- Seals the open root of a silicone air bladder at 1.6 bar, connects its tube and anchors it to a hand-worn base.
- Datum: top of a steel strip under the bladder, where it starts to bend; rear toward +x.
- Bladder: bore 10.6 mm wide, floor at 2.5, roof radius 5.3 centred at 9, lower corners R3; rear face at x = 11. Between x = 7 and 10 its wall is 1.7 thick, and thread is tied round it: the seizing. From x = 0 forward it is ribbed, with a winding of thread between the ribs; ahead of x = -2 the bore's floor drops.
- Strip: its head lies flat under the plug, with holes at x = 14, y = ±3.3. M2 x 8 screws through it reach 4.5 up.
- Tube: 4 x 2.5 mm polyurethane, centred 8.4 up.
- Base: its pocket grips the bladder's root up to x = 11, then runs on for 6 mm, 12.6 wide with a round roof 15.3 up, ending at x = 17, then a bore of at least 5 mm.
- The air pushes with 17 N, and the wall pulls as the finger bends.
- Worn, so light. 250 a year.

The plug needs real M2 threads, a fine barb and a D-shaped shank, and 250 a year don't pay for a casting tool. So it is milled from 6061 bar.

Adhesive alone would peel as the wall pulls. From x = 6 to 11 the plug therefore has a land 0.4 mm a side larger than the bore. Under the tied thread it squeezes the 1.7 mm wall by 24%. Ahead of it the shank is 0.2 mm under the bore, for a film of adhesive, and a ridge at the nose centres it and keeps adhesive out of the chamber.

The flange is 12 mm wide and fills the pocket's last 6 mm, which sets the screw holes in line.  The barb is 3.2 mm over its ridge, for the 2.5 mm tube, with a 1.6 mm hole. To save mass, the shank is bored out to 8 mm, and the flange is cut down to 11 mm high behind a 2 mm collar.

The part in build123d (millimetres):

```python
"""Inlet plug. Shuts the root, takes the black tube on its barb, and is screwed to the base.
The seal is its land, under the seizing and inside the pocket. Ridge and bonded shank ahead of it take the wall's pull as the finger bends;
should that bond peel, the peel ends at the land, and at most 6 mm of wall lie bare between the winding and the pocket."""

import math
from build123d import *

CROWN = 9  # centre of the roof over the plate
CHAMBER_R = 5.3
FLOOR = 2.5
CHAMBER_CORNER = 3
ROOT_L = 11
EDGE_R = 1
BOND = 0.2
STUB_L, RIDGE_X, RIDGE_H = 3, 1, 0.4  # the plug reaches under the first rib, with a ridge that centres it and keeps the adhesive out of the chamber
NOSE_H, NOSE_ANGLE = 0.8, 30
NOSE_L = NOSE_H / math.tan(math.radians(NOSE_ANGLE))
LAND_L = 5
FLANGE_T, FLANGE_R, AIRWAY_D, AIRWAY_END, DRILL_POINT = 6, 6, 3, 2.5, 140
HOLLOW_D, HOLLOW_L, COLLAR_T, LUG_H = 8, 14.5, 2, 11  # for lightness the plug's stub is bored out, and behind a collar its flange is cut down to a lug
BARB_L, BARB_NECK_L, BARB_D, BARB_NECK, BARB_NOSE, BARB_BORE = 5.5, 3, 3.2, 2.7, 2.3, 1.6  # barb for 4 x 2.5 polyurethane tube
PORT_X, PORT_Z = ROOT_L + FLANGE_T, (FLOOR + CROWN + CHAMBER_R) / 2
SCREW_D = 2
SCREW_Y = 3.3
TAP_DRILL = 1.6
TAP_L = 5.5
TAP_DRILL_L = 6.5
SCREW_SPOTS = [(ROOT_L + FLANGE_T / 2, side * SCREW_Y) for side in (-1, 1)]


def across(x):
    return Plane.YZ.offset(x)


def dee(radius, bottom, corner):
    """A round roof about the crown, on straight sides and a flat bottom."""
    with BuildSketch() as section:
        with BuildLine():
            FilletPolyline((radius, CROWN), (radius, bottom), (-radius, bottom), (-radius, CROWN), radius=corner)
            ThreePointArc((-radius, CROWN), (0, CROWN + radius), (radius, CROWN))
        make_face()
    return section.sketch


def chamber(grown=0):
    return dee(CHAMBER_R + grown, FLOOR - grown, CHAMBER_CORNER + grown)


def bar(section, x0, x1):
    """A section drawn along x."""
    with BuildPart() as length:
        with BuildSketch(across(x0)):
            add(section)
        extrude(amount=x1 - x0)
    return length.part


def nosed(section, x0, x1):
    """A length that goes into a chamber, with a lead-in at x0."""
    with BuildPart() as length:
        add(bar(section, x0, x1))
        end = length.faces().sort_by(Axis.X)[0]
        chamfer(end.edges(), NOSE_H, NOSE_L, reference=end)
    return length.part


def turned(profile):
    """A profile of (x, diameter) points, turned about x."""
    with BuildPart() as round_piece:
        with BuildSketch():
            with BuildLine():
                Polyline([(x, d / 2) for x, d in profile], close=True)
            make_face()
        revolve(axis=Axis.X)
    return round_piece.part


neck, end, bore_x, hollow_x = PORT_X + BARB_NECK_L, PORT_X + BARB_L, PORT_X - AIRWAY_END, HOLLOW_L - STUB_L
nose_l = (BARB_D - BARB_NOSE) / 2 / math.tan(math.radians(NOSE_ANGLE))
slope = 1 / 2 / math.tan(math.radians(DRILL_POINT / 2))
with BuildPart() as plug:
    add(nosed(chamber(RIDGE_H), -STUB_L, -RIDGE_X))
    add(bar(chamber(-BOND), -RIDGE_X, ROOT_L))
    add(nosed(chamber(RIDGE_H), ROOT_L - LAND_L - NOSE_L, ROOT_L))
    add(bar(dee(FLANGE_R, 0, EDGE_R), ROOT_L, PORT_X))
    with Locations((ROOT_L + COLLAR_T, 0, LUG_H)):
        Box(FLANGE_T, 2 * FLANGE_R, FLANGE_R, align=(Align.MIN, Align.CENTER, Align.MIN), mode=Mode.SUBTRACT)
    with Locations((0, 0, PORT_Z)):
        add(turned([(PORT_X, 0), (PORT_X, BARB_NECK), (neck, BARB_NECK), (neck, BARB_D), (end - nose_l, BARB_D), (end, BARB_NOSE), (end, 0)]))
        add(turned([(-STUB_L, 0), (-STUB_L, HOLLOW_D), (hollow_x, HOLLOW_D), (hollow_x + (HOLLOW_D - AIRWAY_D) * slope, AIRWAY_D),
                    (bore_x, AIRWAY_D), (bore_x + (AIRWAY_D - BARB_BORE) * slope, BARB_BORE), (end, BARB_BORE), (end, 0)]), mode=Mode.SUBTRACT)
    for diameter, depth in ((TAP_DRILL, TAP_DRILL_L), (SCREW_D, TAP_L)):
        with BuildSketch():
            with Locations(*SCREW_SPOTS):
                Circle(diameter / 2)
        extrude(amount=depth, mode=Mode.SUBTRACT)

result = plug.part
```
